Soft feet are wanted for the landing skids of a 2 kg quadcopter that lands on stubble, grass and hard standing.

1. Each foot covers one side of a skid, a carbon tube of 10 mm diameter.
2. Measured from the face of the leg joint, the tube runs on for 105 mm. An end cap needs the last 7 mm.
3. The joint beside the foot has a radius of 7.2 mm about the tube's axis and must not touch hard ground.
4. Four feet share the aircraft's weight of 20 N, and landings reach 2 g.
5. The foot stays put without glue and is replaced by hand.
6. 12,000 are needed a year.

A landing puts about 40 / 4 = 10 N on each foot, so a light foam is enough, and it gives way over stones.

The length is 98 mm, all that the end cap leaves free. The outside is 19 mm: its 9.5 mm radius holds the leg joint 2.3 mm off flat ground before the foam sinks in. That is a small reserve, and a hard landing may use it up.

The bore is 9 mm. On a 10 mm tube it stretches by 11 per cent and grips without glue, yet a hand can still push it on.

The sleeve is foamed round a mandrel in a mould that parts along its length. That way of parting lets the outside have five grooves, 2.5 mm wide and 2 mm deep, with rounded edges.

The model, in build123d:

```python
"""Skid sleeve."""

from build123d import *

FOAM_D, FOAM_L, FOAM_BORE = 19, 98, 9
GROOVES, GROOVE_PITCH, GROOVE_W, GROOVE_D, GROOVE_EDGE = 5, 16.8, 2.5, 15, 1
GROOVE_ZS = [FOAM_L / 2 + (k - (GROOVES - 1) / 2) * GROOVE_PITCH for k in range(GROOVES)]

with BuildPart() as sleeve:
    with BuildSketch(Plane.XZ) as section:
        with Locations((FOAM_BORE / 2, 0)):
            Rectangle((FOAM_D - FOAM_BORE) / 2, FOAM_L, align=Align.MIN)
        with Locations(*((GROOVE_D / 2, z) for z in GROOVE_ZS)):
            Rectangle(FOAM_D, GROOVE_W, align=(Align.MIN, Align.CENTER), mode=Mode.SUBTRACT)
        fillet(section.vertices().group_by(Axis.X)[-1], GROOVE_EDGE)
    revolve(axis=Axis.Z)

result = sleeve.part
```
